Two of these hang under the rear end of a crane's boom and join it to its hinge. The hinge centre lies 35 mm below the flat underside of the boom, a steel box tube 60 mm wide; a 6 mm steel plate under the tube is cut away around the lugs. A steel sleeve, 27 mm outside and 69 mm long, runs through both lugs and turns between the mast's cheeks, 70 mm apart. At worst the hinge pulls the pair with 74 kN, forward along the boom and 27° away from it. 4,000 pieces a year are wanted.

Most of the pull runs along the boom, 35 mm below the weld, so the lug bends at its foot. S355 plate of 8 mm with a 66 mm foot has a section modulus of 5,810 mm³. Each lug takes 33 kN along the boom and 17 kN away from it: 33 kN x 35 mm / 5,810 mm³ plus 17 kN / 528 mm² gives about 230 MPa, against a yield of 355.

The force leans forward at one end of the swing and changes as the boom rises, so the foot is centred on the hinge. The hole is 27.2 mm, 0.2 over the sleeve, which is welded in. An ear of 21 mm radius leaves 7.4 mm of steel round it, and its flanks run tangent to the foot's corners.

Laser cutting gives outline and hole in one go; the piece is tumbled to take off the edges before welding.

The model, in CadQuery:

```python
"""Pivot lug."""

from math import acos, atan2, cos, degrees, hypot, radians, sin
import cadquery as cq

BOOM_TUBE = (60, 80, 4)
PLATE = 8
HEAD_WIDTH = 86
LUG_R = 21
BOOM_AXIS = 75
BOOM_LOW = BOOM_AXIS - BOOM_TUBE[1] / 2
PIVOT_LUG_BASE = 66
SLEEVE = (27, 5, HEAD_WIDTH - 2 * PLATE - 1)
SLIP = 0.2


def polar(r, angle):
    return r * cos(radians(angle)), r * sin(radians(angle))


left = -PIVOT_LUG_BASE / 2
right = PIVOT_LUG_BASE / 2
rise = BOOM_LOW
hole_d = SLEEVE[0] + SLIP
thickness = PLATE

reach = lambda x, side: degrees(atan2(rise, x)) + side * degrees(acos(LUG_R / hypot(x, rise)))
ear = (
    cq.Workplane("XY")
    .moveTo(right, rise)
    .lineTo(left, rise)
    .lineTo(*polar(LUG_R, reach(left, 1)))
    .threePointArc((0, -LUG_R), polar(LUG_R, reach(right, -1)))
    .close()
    .moveTo(0, 0)
    .circle(hole_d / 2)
    .extrude(thickness)
)

result = ear
```
